The owner switches a toy quadcopter on from underneath, through a 3.6 mm hole in a deck 0.8 mm thick. Taking the deck's underside as z 0, a switch plunger 1.5 mm across hangs with its tip at z 1.8 and needs a stroke of 0.15 mm upward; the circuit board that carries it is fitted afterwards, from above. Round most of the hole a rim of 5.6 mm bore reaches down to z −1.2, and a hand holding the craft there must not switch it off. Tolerances of board, switch and deck must never keep the switch pressed. Make 200,000 a year of the piece that passes the finger's push on.

This is a small stepped pin, moulded in ABS for a hard, clean surface. Its stem is 3.4 mm across, which leaves 0.1 mm all round in the hole. It ends level with the rim at z −1.2, so a palm lying across the rim does not push it in but a fingertip does. The stem's lower edge is rounded by 0.5 mm.

A flange 4.8 mm across and 0.6 mm thick rests on the deck. The button drops in from above and cannot fall out below, and once the board is on it is trapped without any fastener.

Its top is at z 1.4, which is 0.4 mm short of the plunger. That free travel absorbs the tolerances, and with the switch's 0.15 mm the full stroke is 0.55 mm. The mould parts at the back of the flange, out of sight.

The part in CadQuery (millimetres):

```python
"""Power button, with z 0 at the stem's lower end, 1.2 below the deck's underside. DECK_Z, BOARD_Z and BUTTON_Z are heights above the floor on which the craft stands."""

import cadquery as cq

DECK_Z, DECK = 20, 0.8
DECK_TOP = DECK_Z + DECK
BOARD_Z = 23.4
BUTTON_D = 3.4
BUTTON_Z = 18.8
BUTTON_PLAY = 0.4
SWITCH_HEIGHT = 1.6

r, top = BUTTON_D / 2, BOARD_Z - SWITCH_HEIGHT - BUTTON_PLAY - BUTTON_Z
shoulder = DECK_TOP - BUTTON_Z

result = (
    cq.Workplane("XZ")
    .polyline([(0, 0), (r - 0.03, 0), (r, shoulder), (r + 0.7, shoulder), (r + 0.7, top), (0, top)])
    .close()
    .revolve(360, (0, 0), (0, 1))
    .faces("<Z")
    .edges()
    .fillet(0.5)
)
```
